The right long side of a pallet robot, and the two corners next to it, need a skin from 140 mm above the floor up to the deck plate's underside at 325. Coordinates: x forward and y outward from the vehicle's centre, z from the floor. The skin stands on posts at x ±160 and ±480, y 528, with tops at z 268, and on flanges at x ±714, y 310 and 450, with tops at z 140, all with M6 threads. A deck beam 1200 mm long fills y 544 to 594, z 275 to 325. Control consoles fit against its ends at y 180, with M5 threads at x/z 660/295, 709/243 and 738/163. Below, a rail's top edge lies at y 600, z 105; the gap above the rail stays open for scanners forward of x 165 and behind x −740. Indoor knocks; 60 a year, two to a robot, as the left side takes the same skin turned half round.

I fold it from one sheet of 2 mm DC01, so the visible corners need no welding or grinding. Unrolled it is about 2.75 m long. Four upright bends take it round both corners and into the returns that hold the consoles.

The deck beam needs the upper part of the long side, so that part is cut away over 1206 mm. The lower edge of the cut-out is folded inward as a sill at z 270, which lies on the four posts. Two more flanges, at the foot of the ends, lie on the frame at z 140. Their 9 mm holes for M6 leave room to set the seams.

Where no scanner looks out, a 905 mm band folds down and outward by 10 degrees to meet the rail. Reliefs with round ends stop the sill and end flanges from tearing at their corners.

CAD program (build123d, mm):

```python
"""Side shell, drawn in place on the vehicle's right, so outward is -Y here. One sheet from console to console."""

import math
from build123d import *

SLOT_TOP = 140  # the scanners look out between the rail's top edge, at 105, and this
SLOT_FROM, SLOT_BACK = 165, 740  # the slot runs from SLOT_FROM round the corner, and its back is at x = SLOT_BACK at the ends
BAND_ANGLE, BAND_LEG = 10, 33  # the sloping band that closes the rest of the side
SKIN_T = 2
SHELL_X, SHELL_Y, SHELL_TOP = 792, 594, 323
NOTCH_X, NOTCH_Y = 620, 180
CONSOLE_TOP, CONSOLE_KNEE, CONSOLE_SLOPE = 316, 705, 70
START_X = 660  # green button on the console's top
SEAL_SIDE = 12  # a foam strip, squeezed to 9, closes the step from the console up to the deck against spills and swarf
SIDE_BEAM_L = 1200
SILL_Z = 270
CLEAR = {3: 3.4, 4: 4.5, 5: 5.5, 6: 6.6, 8: 9, 10: 11}  # ISO 273 clearance holes
SKIN_HOLE = 9  # for M6 flange bolts, with room to set the seams
POSTS = (-480, -160, 160, 480)
SILL_SCREW_Y = 528
CEILING_Y, CEILING_W, CEILING_SCREW_X, CEILING_SCREWS = 380, 210, 714, (310, 450)  # the shell's ends lie on the end walls
CONSOLE_SCREWS_DOWN = (70, 155)
CONSOLE_SCREW_IN = 21
CUT = Mode.SUBTRACT
SIDES = (1, -1)  # left and right, or front and rear


def rod(d, z0, z1, mode=Mode.ADD):
    """A round boss or bore about Z."""
    with Locations((0, 0, (z0 + z1) / 2)):
        Cylinder(d / 2, abs(z1 - z0), mode=mode)


def block(x, y, z, mode=Mode.ADD):
    """A box between pairs of coordinates."""
    with Locations((sum(x) / 2, sum(y) / 2, sum(z) / 2)):
        Box(abs(x[1] - x[0]), abs(y[1] - y[0]), abs(z[1] - z[0]), mode=mode)


def sheet_section(path, t, r=None):
    """The section of a bent sheet that lies to the left of path. Every bend has an inner radius of r, or of one thickness."""
    r = r or t
    corners = [Vector(p) for p in path]
    ways = [(b - a).normalized() for a, b in zip(corners, corners[1:])]
    lefts = [Vector(-w.Y, w.X) for w in ways]
    other = [p + (a + b) * t / (1 + a.dot(b)) for p, a, b in zip(corners, lefts[:1] + lefts, lefts + lefts[-1:])]
    turns_left = [a.cross(b).Z > 0 for a, b in zip(ways, ways[1:])]
    with BuildSketch() as section:
        with BuildLine():
            FilletPolyline(*corners, radius=[r + t if left else r for left in turns_left])
            FilletPolyline(*other, radius=[r if left else r + t for left in turns_left])
            Line(corners[0], other[0])
            Line(corners[-1], other[-1])
        make_face()
    return section.sketch


def flange(at, onward, toward, width, leg, t, angle=90):
    """An edge flange. at: the middle of the edge, on the face that becomes the bend's outside. leg: the flat length after the bend."""
    turn, centre = math.radians(angle), Vector(0, 2 * t)
    out, way = Vector(math.sin(turn), -math.cos(turn)), Vector(math.cos(turn), math.sin(turn))
    with BuildSketch(Plane(at, onward, Vector(onward).cross(Vector(toward)))) as section:
        with BuildLine():
            Line((0, 0), (0, t))
            CenterArc(centre, t, -90, angle)
            CenterArc(centre, 2 * t, -90, angle)
            Polyline(centre + out * t, centre + out * t + way * leg, centre + out * 2 * t + way * leg, centre + out * 2 * t)
        make_face()
    extrude(section.sketch, amount=width / 2, both=True)


ON_SLOPE = Location((CONSOLE_KNEE, 0, CONSOLE_TOP), (0, CONSOLE_SLOPE, 0))  # X runs down the slope, Z points out of it
CONSOLE_SCREWS = [(p.X, p.Z) for p in ((ON_SLOPE * Pos(down, 0, -CONSOLE_SCREW_IN)).position for down in CONSOLE_SCREWS_DOWN)] + [(START_X, CONSOLE_TOP - CONSOLE_SCREW_IN)]
SILL_SCREWS = [(x, -SILL_SCREW_Y) for x in POSTS]
SHELL_END_SCREWS = [(s * CEILING_SCREW_X, -y) for s in SIDES for y in CEILING_SCREWS]

cut_out, height = SIDE_BEAM_L / 2 + 3, SHELL_TOP - SLOT_TOP
half = [(SEAL_SIDE / 2 - NOTCH_X, -NOTCH_Y), (-SHELL_X, -NOTCH_Y), (-SHELL_X, -SHELL_Y)]
with BuildPart() as shell:
    with BuildSketch(Plane.XY.offset(SLOT_TOP)):
        add(sheet_section(half + [(-x, y) for x, y in reversed(half)], SKIN_T))
    extrude(amount=height)
    side = (-SHELL_Y, SKIN_T - SHELL_Y)
    block((-cut_out, cut_out), side, (SILL_Z - 2 * SKIN_T, SHELL_TOP), CUT)  # room for the deck's side beam
    flange((0, -SHELL_Y, SILL_Z - 2 * SKIN_T), (0, 0, 1), (0, 1, 0), 2 * cut_out - 4 * SKIN_T, SHELL_Y - SILL_SCREW_Y + 8, SKIN_T)
    flange(((SLOT_FROM - SLOT_BACK) / 2, SKIN_T - SHELL_Y, SLOT_TOP), (0, 0, -1), (0, -1, 0), SLOT_FROM + SLOT_BACK, BAND_LEG, SKIN_T, BAND_ANGLE)
    for s in SIDES:
        x = (s * (SHELL_X - SKIN_T), s * SHELL_X)
        block((s * (cut_out - 2 * SKIN_T), s * cut_out), side, (SILL_Z - 3 * SKIN_T, SILL_Z), CUT)  # bend relief with a round end
        with Locations(Location((s * (cut_out - SKIN_T), -SHELL_Y, SILL_Z - 3 * SKIN_T), (-90, 0, 0))):
            rod(2 * SKIN_T, 0, SKIN_T, CUT)
        block(x, (-CEILING_Y - CEILING_W / 2, CEILING_W / 2 - CEILING_Y), (SLOT_TOP, SLOT_TOP + 2 * SKIN_T), CUT)
        for t in SIDES:
            edge = t * CEILING_W / 2 - CEILING_Y
            block(x, (edge, edge + t * SKIN_T), (SLOT_TOP, SLOT_TOP + 3 * SKIN_T), CUT)  # bend relief with a round end
            with Locations(Location((0, edge + t * SKIN_T / 2, SLOT_TOP + 3 * SKIN_T), (0, 90, 0))):
                rod(SKIN_T, *x, CUT)
        flange((s * SHELL_X, -CEILING_Y, SLOT_TOP + 2 * SKIN_T), (0, 0, -1), (-s, 0, 0), CEILING_W, SHELL_X - CEILING_SCREW_X + 8, SKIN_T)
        with Locations(*[Location((s * u, -NOTCH_Y, z), (90, 0, 0)) for u, z in CONSOLE_SCREWS]):
            rod(CLEAR[5], 0, SKIN_T, CUT)
    with Locations(*SILL_SCREWS):
        rod(SKIN_HOLE, SILL_Z - SKIN_T, SILL_Z, CUT)
    with Locations(*SHELL_END_SCREWS):
        rod(SKIN_HOLE, SLOT_TOP, SLOT_TOP + SKIN_T, CUT)

result = shell.part
```
